Under the turning joint of a robot's base, a vertical bundle of cables 21 mm thick twists by ±170°, and this piece must hold it still at one point so that neither pull nor twist reaches the plugs. Distances count from the bundle's axis and heights from a seat that faces down on the base's floor: the seat lies between two walls 25 mm apart, begins 26 mm from the axis, ends at a third wall 42 mm from it, and has two M4 threads 34.5 mm from it, 13 mm apart; a nylon tie 4.8 mm wide goes round the bundle at a height of 38 mm; a cover plate lies 6 mm below the seat. Pulls of up to 50 N come from any side, in dry air, and 400 pieces are needed a year.

Holding a bundle with a tie takes a tongue that lies along it, and the seat takes a foot at right angles, so one bent strip does both. I cut it by laser from 3 mm steel S235, bend it once and zinc plate it.

Under the seat there is 6 mm. The 3 mm sheet and a 2.2 mm button head leave 0.8 mm to the cover plate.

The tongue is 16 mm wide. At the tie it narrows to a 12 mm waist, 6 mm long, so the tie can neither slide along nor turn round it. Its end runs on past the tie and steadies the bundle. But the bundle twists over the edge at this end, and a square one can wear through the cables. So the tongue's edges are rounded to 0.5 mm along both faces, before the piece is plated.

A side pull of 50 N bends the strip most where the tongue leaves the foot: 50 × 39.5 / (16 × 3² / 6) = 82 MPa. The rounded edges take about 1% off the section's strength, which makes it 83 MPa, about a third of the yield.

The model, in CadQuery:

```python
"""J1 harness bracket. It is drawn upside down: z = 0 lies on the seat, and the tongue rises toward -z. The bundle's axis is at y = 16.5."""

import math
import cadquery as cq

CLEARANCE = {3: 3.4, 4: 4.5, 5: 5.5, 6: 6.6, 8: 9}
TAB_ROUNDING = 0.5  # of a tab's edges along both faces, so that they don't chafe the cables; done before plating
TIE = (4.8, 1.3)

width, length, thickness = 24, 25, 3  # of the foot
holes = [(-6.5, 18), (6.5, 18)]  # across the foot, and back from the bend
screw = 4
wide, long, tie, waist = 16, 42, 35, 12  # the tongue's width, length, place of the tie, waist

# The tongue lies along the bundle, and a tie round its waist takes the pull and the twist.
# It bends toward -z from y = 0, with an inner radius of one thickness.
inner, outer = thickness, 2 * thickness
s = math.sin(math.radians(45))
tongue = (
    cq.Workplane("YZ")
    .moveTo(0, thickness)
    .threePointArc((outer * s, outer * s - thickness), (outer, -thickness))
    .lineTo(outer, -thickness - long)
    .lineTo(inner, -thickness - long)
    .lineTo(inner, -thickness)
    .threePointArc((inner * s, inner * s - thickness), (0, 0))
    .close()
    .extrude(wide / 2, both=True)
    .edges("|Y")
    .fillet(2)
)

notch_depth = wide - waist / 2  # runs out past the tongue's side
notch_x = waist / 2 + notch_depth / 2
notches = (
    cq.Workplane("XZ")
    .pushPoints([(side * notch_x, -thickness - tie) for side in (1, -1)])
    .rect(notch_depth, TIE[0] + 2 * 0.6)
    .extrude(-3 * thickness)
    .edges("|Y")
    .fillet(0.5)
)
tongue = tongue.cut(notches)

# bent and rounded before the flat piece joins it
# The uppermost edge of each side is left out: there it runs smoothly into the bend.
tongue = (
    tongue.edges("not |Y")
    .filter(lambda edge: edge.Center().z < -thickness - 1)
    .fillet(TAB_ROUNDING)
)

foot = (
    cq.Workplane("XY")
    .box(width, length, thickness, centered=(True, True, False))
    .translate((0, -length / 2, 0))
    .edges("|Z and <Y")
    .fillet(3)
    .faces(">Z")
    .workplane(origin=(0, 0, 0))
    .pushPoints([(u, -v) for u, v in holes])
    .hole(CLEARANCE[screw])
)

result = foot.union(tongue)
```
